The lid closes a box of microscope slides, carries its index card and supports the next box. Needed: 100,000 a year. Datum: centre of the rim plane; y rearward, z up; mm.

- Base rim 208 x 162, with a lip 2 high, 204.6 x 158.6 outside, on front and sides.
- Slides reach z = 8.1 and y = 78.1, and must clear the swinging lid.
- Hinge posts 11.4 wide, 7.2 high at x = ±84. Axis y = 84, z = 3.6. Pins 2 x 26, with a 5 mm knurl, 2.2 over crests, to be gripped at the outer end.
- Card 203 x 157.5 x 0.35 on 0.3 dots.
- Clasp loop: opening 13.8 wide, catch edge at z = 5.16, from y = -83.5 to -85; it can rise 0.4 and pulls 7 N. A finger must get behind its tab, which ends at z = 12.
- Feet of the box above: outline 183 x 137, 1 high. Stack load 63 N.
- 0 to 60 °C; ethanol wipes.

A shallow ABS moulding, 12 mm high with 1.5 mm walls and a 1.8 mm ceiling, leaves 1.45 mm between the tallest slide and the card. All main shapes draw along z; only the pin holes need side cores.

Each hinge has two knuckles 7.5 mm long, parted by a 12 mm notch. Their 2.1 mm bore passes the shank and lets the knurl's crests bite. A 0.7 mm chamfer inside the rear rim gives the slides about 0.5 mm of clearance during the swing.

The catch lug is 12.6 mm wide, so the loop's opening passes it with 0.6 mm a side. Its top starts 5 mm above the rim and rises 7 degrees outward, so an opening load draws the loop inward. The pad behind the tab stops at 8.5 mm, which frees the tab's last 3.5 mm for a fingertip.

L-shaped corner ribs, 1.8 mm high, surround the feet of the next box and carry its underside near the walls. A raised frame on top takes a label.

The part in build123d (millimetres):

```python
"""Lid. The rim lies on z = 0."""

from build123d import *

LENGTH, WIDTH, CORNER_R, EDGE_R = 208, 162, 3, 1
DRAFT = 1
INNER_DRAFT = 0.5
STACK_DRAFT = 5
BASE_WALL = 2.7
LID_H, LID_WALL = 12, 1.5
CEILING_T = 1.8
ROOT_R = 0.3
CEILING = LID_H - CEILING_T
INNER_Y = WIDTH / 2 - BASE_WALL
STACK_X, STACK_Y, STACK_LEG, STACK_W, STACK_H, STACK_R = 95.5, 72.5, 21, 3.5, 1.8, 7
LABEL_L, LABEL_W, LABEL_R, LABEL_RIB, LABEL_H, LABEL_SPLIT = 102, 30, 6, 1.5, 0.6, -25.5
HINGE_X, HINGE_Y, HINGE_UP, HINGE_L, HINGE_PLAY = 84, 84, 3.6, 27, 0.3
POST_W, POST_H, BARREL_R = 11.4, 7.2, 2.6
NOTCH_W, NOTCH_H = POST_W + 2 * HINGE_PLAY, POST_H + HINGE_PLAY
DIMPLE_X, DIMPLE_R, DIMPLE_DEPTH = 9.5, 2.5, 0.2  # shallow enough to strip off the core
KNUCKLE_BORE = 2.1
RIM_RELIEF = 0.7  # a chamfer inside the lid's rear rim, which swings past the slides' ends
PAD_W = 36.5
PAD_T = 2.5
LID_PAD_H = 8.5
LUG_W, LUG_H, LUG_OUT, LUG_R, LUG_NOSE, LID_PAD_R = 12.6, 5, 4.2, 2.5, 1.5, 2
LUG_RAKE = 7  # its top rises outward: the tab clicks over a crest 0.1 high, bears on it with 7 N and is freed by 4 to 5 N
PAD_Y = -WIDTH / 2 - PAD_T
FROM_LOW = (Align.CENTER, Align.MIN)


def corner_ribs(inset, width):
    """Four L-shaped ribs, set in from the outline of the lid's stacking ribs."""
    length, depth = 2 * (STACK_X - inset), 2 * (STACK_Y - inset)
    with BuildSketch() as ribs:
        RectangleRounded(length, depth, STACK_R - inset)
        offset(amount=-width, mode=Mode.SUBTRACT)
        Rectangle(2 * (STACK_X - STACK_LEG), WIDTH, mode=Mode.SUBTRACT)
        Rectangle(LENGTH, 2 * (STACK_Y - STACK_LEG), mode=Mode.SUBTRACT)
    return ribs.sketch


def hinge_block(width, height):
    """A drafted block that stands on z = 0 across the rear wall and the hinge's axis."""
    with BuildPart() as block:
        with BuildSketch():
            with Locations((0, INNER_Y)):
                Rectangle(width, 2 * POST_H, align=FROM_LOW)
        extrude(amount=height, taper=INNER_DRAFT)
    return block.part


def barrel(root):
    """Side view of a post or knuckle: from the rim's outer edge round the pin and back to the wall."""
    with BuildSketch() as side:
        with BuildLine():
            Polyline((WIDTH / 2, 0), (root, 0), (root, POST_H))
            CenterArc((HINGE_Y, HINGE_UP), BARREL_R, -90, 180)
        make_hull()
    return side.sketch


with BuildPart() as lid:
    with BuildSketch():
        RectangleRounded(LENGTH, WIDTH, CORNER_R)
    extrude(amount=LID_H, taper=DRAFT)
    fillet(lid.edges().group_by(Axis.Z)[-1], EDGE_R)
    # clasp pad and catch lug
    for width, out, height, radius, rake, edge in ((PAD_W, PAD_T, LID_PAD_H, LID_PAD_R, 0, EDGE_R),
                                                   (LUG_W, PAD_T + LUG_OUT, LUG_H, LUG_R, LUG_RAKE, LUG_NOSE)):
        with BuildPart() as boss:
            with BuildSketch():
                with Locations((0, -WIDTH / 2 - out)):
                    RectangleRounded(width, out + LID_H, radius, align=FROM_LOW)
            extrude(amount=LID_H, taper=INNER_DRAFT)
            split(bisect_by=Plane(Pos(0, PAD_Y, height) * Rot(X=-rake)), keep=Keep.BOTTOM)
            fillet(boss.faces().sort_by(Axis.Z)[-1].edges(), edge)
    # knuckles, parted by the notch for the post
    with BuildPart(mode=Mode.PRIVATE) as knuckle:
        add(hinge_block(HINGE_L, POST_H))
        with BuildSketch(Plane.YZ):
            add(barrel(WIDTH / 2 - LID_WALL))
        extrude(amount=HINGE_L, both=True, mode=Mode.INTERSECT)
    with GridLocations(2 * HINGE_X, 0, 2, 1):
        add(knuckle.part)
    with BuildPart(mode=Mode.SUBTRACT) as hollow:
        with BuildSketch():
            RectangleRounded(LENGTH - 2 * LID_WALL, WIDTH - 2 * LID_WALL, CORNER_R - LID_WALL)
        extrude(amount=CEILING, taper=INNER_DRAFT)
        fillet(hollow.edges().group_by(Axis.Z)[-1], ROOT_R)
    with GridLocations(2 * HINGE_X, 0, 2, 1):
        add(hinge_block(NOTCH_W, NOTCH_H), mode=Mode.SUBTRACT)
    with BuildSketch(Plane.YZ):
        with Locations((WIDTH / 2 - LID_WALL, 0)):
            RegularPolygon(RIM_RELIEF, 4)
    extrude(amount=LENGTH / 2 - CORNER_R, both=True, mode=Mode.SUBTRACT)
    # pin holes, right through, with a lead-in
    with Locations(*[Pos(side * (HINGE_X + HINGE_L / 2), HINGE_Y, HINGE_UP) * Rot(Y=side * 90) for side in (-1, 1)]):
        CounterSinkHole(KNUCKLE_BORE / 2, KNUCKLE_BORE / 2 + ROOT_R, HINGE_L, 90)
    # a dimple in the wall at each knuckle
    with Locations(*[(x, WIDTH / 2 - LID_WALL + DIMPLE_DEPTH - DIMPLE_R, HINGE_UP) for x in (-HINGE_X, HINGE_X)]):
        with GridLocations(2 * DIMPLE_X, 0, 2, 1):
            Sphere(DIMPLE_R, mode=Mode.SUBTRACT)
    # stacking ribs and label frame
    top = Plane.XY.offset(LID_H)
    with BuildSketch(top):
        add(corner_ribs(0, STACK_W))
    extrude(amount=STACK_H, taper=STACK_DRAFT)
    with BuildSketch(top):
        RectangleRounded(LABEL_L, LABEL_W, LABEL_R)
        offset(amount=-LABEL_RIB, mode=Mode.SUBTRACT)
    extrude(amount=LABEL_H)
    with BuildSketch(top):
        with Locations((LABEL_SPLIT, 0)):
            Rectangle(LABEL_RIB / 2, LABEL_W - LABEL_RIB)
    extrude(amount=LABEL_H / 2)

result = lid.part
```
